Hinge pins of 40 mm diameter sit in pairs of 15 mm steel cheeks and end 0.2 mm inside the cheeks' outer faces, with an M12 thread 16 mm deep in each end. A cap on each end must keep the pin from sliding out and, drawn up by one M12 x 20 socket screw, clamp it so that it does not turn; side pushes along the pin stay under 1 kN. The smallest cheek leaves a 130 mm circle round the pin, people work beside the joint, and 600 caps a year are needed.

The pin ends just below the cheek's face, so a flat disc meets the cheek first. Tightening the screws draws both caps onto the cheeks and springs these together by 0.4 mm in all, until the caps also bear on the pin's ends. The cheeks then press on the caps, and friction holds the pin still. The boss that swings between the cheeks has 1 mm of end play, so it stays free.

At 76 mm the disc overlaps the 40 mm hole by 18 mm all round, a broad seat that does not dig into paint or edge. It is 8 mm thick, which leaves 12 mm of the M12 x 20 screw in the pin once the cap is tight, short of the thread's end. The hole is 13.5 mm.

The load is small, so mild steel will do, zinc-plated. Caps are turned and parted off from bar, then faced on the seat, because parting leaves a face that is neither smooth nor quite flat. The outer edge has a 1.5 mm chamfer for the hands and sleeves that pass it.

The part in FreeCAD (millimetres):

```python
"""Pivot cap."""

import FreeCAD as App
import Part
from FreeCAD import Vector

CLEAR = {4: 4.5, 5: 5.5, 6: 6.6, 8: 9, 10: 11, 12: 13.5, 16: 17.5, 20: 22}
CAP_D = 76
CAP_T = 8
CAP_CHAMFER = 1.5


def rims(part, d, z):
    """The round edges about the z axis, of that diameter and at that height."""
    return [e for e in part.Edges if isinstance(e.Curve, Part.Circle)
            and e.Curve.Center.distanceToPoint(Vector(0, 0, z)) < 1e-3
            and abs(2 * e.Curve.Radius - d) < 1e-3]


def sleeve(d, bore, long):
    return Part.makeCylinder(d / 2, long).cut(Part.makeCylinder(bore / 2, long))


cap = sleeve(CAP_D, CLEAR[12], CAP_T)
cap = cap.makeChamfer(CAP_CHAMFER, rims(cap, CAP_D, CAP_T))

result = cap
Part.show(result)
```
